This piece fills the gap between a small camera's lens barrel and the plastic clamp ring round it, and grips the barrel.

- Datum: the lens axis.
- Barrel: 13.9 to 14 mm across, smooth.
- Seat in the ring: 16.3 mm across and 3 mm wide, open at the back, with a lip in front. It runs 291° round the lens and has 0.3 mm corner radii.
- The ring is split and closed by a screw, which can spare about 12 N for squeezing this piece.
- The 12 g camera pulls 0.9 N on a racing quadcopter at full throttle, with strong vibration.
- The grip must survive the scatter of barrels and the ring's swelling in damp air.
- It stays in the ring when the lens is taken out.
- 3,000 a year, with no mould to pay for.

Scatter and swelling call for something that gives a long way at low force. Firm microcellular urethane foam does, and it keeps little permanent set. It comes as self-adhesive sheet, so a steel-rule die cuts the strip without a mould, and the glue keeps it in the ring.

The gap round a 14 mm barrel is 1.15 mm, less 0.05 for glue. A 1.5 mm strip is therefore squeezed 0.4 mm, about a quarter, where this foam presses with 0.4 MPa. A barrel 0.1 mm smaller takes away only 0.05 of that.

The strip is 3 mm wide and fills the seat. It covers 285°, which leaves 3° free at each end. The contact area is about 104 mm², so the grip is 104 x 0.4 x 0.6 = 25 N at a friction of 0.6, far above 0.9.

Closing the ring on it takes about 0.4 x 7.6 x 3 = 9 N, at the strip's middle radius, within the screw's allowance.

The part in build123d (millimetres):

```python
"""Lens liner. A foam strip as it lies in the ring without a lens; it takes up the scatter of barrel and moulding, and the nylon's swelling.

The origin is on the axis of the ring's closing screw, 12.4 above the lens axis; the lens looks toward -y."""

from math import radians, tan
from build123d import *

def both_sides(*places):
    return [(side * x, y) for x, y in places for side in (-1, 1)]


LENS_D = 14  # barrel of an M12 board-camera lens, 13.9 to 14
RING_DEPTH = 4.5
RING_DROP = 12.4
LINER_T = 1.5
LINER_W = 3
LINER_ARC = 285
LINER_SQUEEZE = 0.4  # a side: the barrel spreads the slack lugs, and the screw draws them home against 9 N and presses the liner so far
LINER_BORE = LENS_D - 2 * LINER_SQUEEZE


def lens_arc(outside, angle):
    """So many degrees of a ring round the lens, open toward the throat, on the back face of the camera ring."""
    with BuildSketch(Plane.XZ.offset(-RING_DEPTH / 2)) as arc:
        with Locations((0, -RING_DROP)):
            Circle(outside / 2)
            Circle(LINER_BORE / 2, mode=Mode.SUBTRACT)
            Polygon((0, 0), *both_sides((outside * tan(radians(180 - angle / 2)), outside)), align=None, mode=Mode.SUBTRACT)
    return arc.sketch


with BuildPart() as liner:
    extrude(lens_arc(LINER_BORE + 2 * LINER_T, LINER_ARC), LINER_W)

result = liner.part
```
